A cross-member in the torso of a small walking toy. One stands on each side of the gearmotor, and two steel rods run through both.

- Datum: midway between chest and back plate, at mid-height of their slots.
- Plates: inner faces 22.5 mm apart, 3 mm thick, each with an upright slot 5.4 long and 3.2 wide, centred on the datum.
- Gearmotor: its flat side lies against this part. Its mounting holes, diameter 3.0, are 8.75 ahead and behind, 1.40 below the datum.
- Rods: diameter 2.0, one in each hole. The floor pushes the gearmotor up; the rods must stop it rising or shifting fore and aft, without slack.
- A collar of diameter 5.2 on each rod bears on the outer face with its full ring.
- Motor reaction: 2.3 N at each rod.
- Children assemble it by hand, indoors.
- 40,000 a year.

The rods' position does the work here. A 2 mm rod touches the wall of a 3 mm hole when it sits 0.5 off centre. To stop the gearmotor rising, each rod must lie at the bottom of its hole; to stop it shifting, the two must also lean toward each other. At 30 degrees inward that is 0.25 in and 0.43 down, so the rail's holes are at 8.5 each way and 1.83 below the datum.

The rail is laser-cut from 3 mm plywood, which suits the 3.2 slots. The body is 22.5 x 10. The collars reach 4.4 below the datum, so its lower edge at 5 backs them fully. Tabs 5.5 wide, 0.1 over their slots, press into both plates and end flush at 28.5 overall; their corners are broken by 0.3 to find the slots. The rod holes are drilled to 2.0, for a thumb's push. 2.3 N on 2 x 3 mm is only 0.4 MPa.

CAD program (CadQuery, mm):

```python
"""Lower rail."""

from math import cos, radians, sin
import cadquery as cq

PLY = 3  # sanded sheet, within 0.15
ROD_D = 2  # the holes that hold a rod are drilled to its size: the fibres close on it, and a thumb pushes it through
LEAD_IN = 0.3
BOX_D = 22.5
MOUNT_D, MOUNT_PITCH, MOUNT_Z = 3, 17.5, 20.6
TORSO_GAP = BOX_D  # chest and back lie on the TT gearmotor
RAIL_H, RAIL_TAB = 10, 5.5
LOWER_RAIL_Z = 22
MOTOR_ROD_SEAT = 30
MOTOR_ROD_PITCH = MOUNT_PITCH - (MOUNT_D - ROD_D) * sin(radians(MOTOR_ROD_SEAT))
MOTOR_ROD_Z = MOUNT_Z - (MOUNT_D - ROD_D) / 2 * cos(radians(MOTOR_ROD_SEAT))


def tongue(width, length):
    """A strip along y whose two ends are tabs, their corners broken to find the slots."""
    return cq.Workplane("XY").rect(width, length).extrude(PLY).edges("|Z").chamfer(LEAD_IN)


rail = (
    cq.Workplane("XY")
    .rect(TORSO_GAP, RAIL_H)
    .extrude(PLY)
    .union(tongue(RAIL_TAB, TORSO_GAP + 2 * PLY).rotate((0, 0, 0), (0, 0, 1), 90))
    .pushPoints([(x, MOTOR_ROD_Z - LOWER_RAIL_Z) for x in (-MOTOR_ROD_PITCH / 2, MOTOR_ROD_PITCH / 2)])  # TT gearmotor mounting holes
    .circle(ROD_D / 2)
    .cutBlind(PLY)
)

result = rail
```
